Design the left rocker of a transport robot. It carries a drive wheel's gearbox ahead of its pivot and a castor behind. Datum: gearbox mounting face on the axle; x aft, y up, z outboard.

- Gearbox: 57 mm body inboard, 32 mm pilot 4 long, four M5 on a 46 mm circle at 45°.
- A guard ring's 32 mm spigot, 7 long, enters on the same axis from outboard.
- Pivot pin: 12 mm, head 16 × 3, at (115, 15). The bush flange bears at z -8.
- Castor pad: top at y 4.5, M6 from below at x 150 and 190, z 2. The castor touches the floor up to x 193.
- Buffers: 15 mm wide at x -45, z 0, faces at y -32 and 38.1. They end a swing of 4° each way.
- Wheel: inner face at z 14.5. Between 24 and 88 mm diameter its hub is hollow, 14 mm deep, which leaves room for the M5 heads.

Either end may carry 250 N alone; wheel torque peaks at 7 N m. 300 a year.

Two precise bores must stay parallel, and 300 a year does not pay for a casting tool, so the arm is milled from 6061-T6.

It is 20 mm wide, from the bush flange to z 12. Around the gearbox a 63 mm wide slot leaves a 12 mm web, just enough for the 4 mm pilot and the ring's 7 mm spigot in one H7 bore. The wheel still clears the outer face by 2.5 mm.

The nose is 47 mm high, which leaves 11.5 mm to each buffer. At 160 mm from the pivot, 4 degrees uses up 11.2 of it.

Behind the pivot the arm is only 22 mm high, to sit above the castor. With 250 N on the castor, 78 mm from the pin, the section through the bore and the head's recess sees about 16 MPa. The pin's head sinks into a 3 mm recess. The M6 threads are 13 mm deep and stay blind.

CAD program (FreeCAD, mm):

```python
"""Left suspension arm. Its outer face lies at z = 0. The nose swings between two buffers, and the tail carries a rear castor"""

import math
import FreeCAD as App
import Part
from FreeCAD import Vector

PLATE = 3.04
SHEET = 1.9
CLEAR = {3: 3.4, 4: 4.5, 5: 5.5, 6: 6.6}  # ISO 273 clearance holes
PITCH = {3: 0.5, 4: 0.7, 5: 0.8, 6: 1}


def ring_of(d, count, start=0):
    return [(d / 2 * math.cos(a), d / 2 * math.sin(a)) for a in (math.radians(start + 360 * k / count) for k in range(count))]


HALF = 225
TRAY_Z = 25
SHELF_Z = 70
TRAY_TOP = TRAY_Z + PLATE
RACK_Z = 130
CASTOR_X = 170
WHEEL_D = 150
AXLE_Z = WHEEL_D / 2
PIVOT_X = 115
PIVOT_Z = 90
ARM_T = 12
ARM_W = 20
PILOT_D = 32
ARM_SLOT = 63
ARM_NOSE_X = -57
ARM_TAIL_X = 198
ARM_BELLY_Z, ARM_BELLY_XS = 51, (-38, -26, 50, 98)  # where the underside falls to the belly, and where it rises to the tail
PIN_D = 12
PIN_HEAD = (16, 3)
PIN_RECESS_D = 17
CASTOR_PAD_T = 9.53
CASTOR_PAD_SCREWS = [(-20, 0), (20, 0)]
TAIL_Z = SHELF_Z + CASTOR_PAD_T
BUFFER_H = 15
BUFFER_GAP = 11.5
ARM_LOW, ARM_HIGH = TRAY_TOP + BUFFER_H + BUFFER_GAP, RACK_Z - SHEET - BUFFER_H - BUFFER_GAP
REDUCER_SCREWS = ring_of(46, 4, 45)


def rounded_outline(corners):
    """A face through corners (x, y, radius)."""
    points = [Vector(x, y, 0) for x, y, _ in corners]
    arcs = []
    for i, (_, _, r) in enumerate(corners):
        p = points[i]
        back = (points[i - 1] - p).normalize()
        ahead = (points[(i + 1) % len(points)] - p).normalize()
        inward = (back + ahead).normalize()
        half_angle = back.getAngle(ahead) / 2
        run = r / math.tan(half_angle)
        arcs.append((p + back * run, p + inward * (r / math.sin(half_angle) - r), p + ahead * run))
    edges = []
    for i, (start, middle, end) in enumerate(arcs):
        edges.append(Part.Arc(start, middle, end).toShape())
        edges.append(Part.LineSegment(end, arcs[(i + 1) % len(arcs)][0]).toShape())
    return Part.Face(Part.Wire(edges))


def tapped(places, way, d, depth):
    """Blind tapped holes from each place along way: the thread at its major diameter, and the tap drill three pitches deeper."""
    holes = []
    for place in places:
        holes.append(Part.makeCylinder(d / 2, depth, place, way))
        holes.append(Part.makeCylinder((d - PITCH[d]) / 2, depth + 3 * PITCH[d], place, way))
    return holes


ARM_PIVOT, TAIL_THREAD = (PIVOT_X, PIVOT_Z - AXLE_Z), 13
TAIL_HOLES = [Vector(CASTOR_X + x, TAIL_Z - AXLE_Z, -ARM_W / 2) for x, _ in CASTOR_PAD_SCREWS]


def arm_outline():
    low, high, tail, belly = (z - AXLE_Z for z in (ARM_LOW, ARM_HIGH, TAIL_Z, ARM_BELLY_Z))
    underside = [(x, z, 20) for x, z in zip(ARM_BELLY_XS, (low, belly, belly, tail))]
    return rounded_outline([(ARM_NOSE_X, low, 3), *underside, (ARM_TAIL_X, tail, 3), (ARM_TAIL_X, high, 3), (ARM_NOSE_X, high, 3)])


def through_hole(x, y, d):
    return Part.makeCylinder(d / 2, ARM_W + 2, Vector(x, y, -ARM_W - 1))


arm = arm_outline().extrude(Vector(0, 0, -ARM_W))
arm = arm.cut(Part.makeBox(ARM_SLOT, HALF, ARM_W, Vector(-ARM_SLOT / 2, -HALF / 2, -ARM_T - ARM_W)))  # the reducer's seat
arm = arm.cut(through_hole(0, 0, PILOT_D))  # H7
arm = arm.cut(through_hole(*ARM_PIVOT, PIN_D))  # H7
arm = arm.cut(Part.makeCylinder(PIN_RECESS_D / 2, PIN_HEAD[1], Vector(*ARM_PIVOT, -PIN_HEAD[1])))
rims = [e for e in arm.Edges if isinstance(e.Curve, Part.Circle) and e.isClosed() and round(2 * e.Curve.Radius) in (PIN_D, PILOT_D)]
arm = arm.makeChamfer(0.5, rims)
arm = arm.cut([through_hole(x, y, CLEAR[5]) for x, y in REDUCER_SCREWS])
for hole in tapped(TAIL_HOLES, Vector(0, 1, 0), 6, TAIL_THREAD):
    arm = arm.cut(hole)

result = arm
Part.show(result)
```
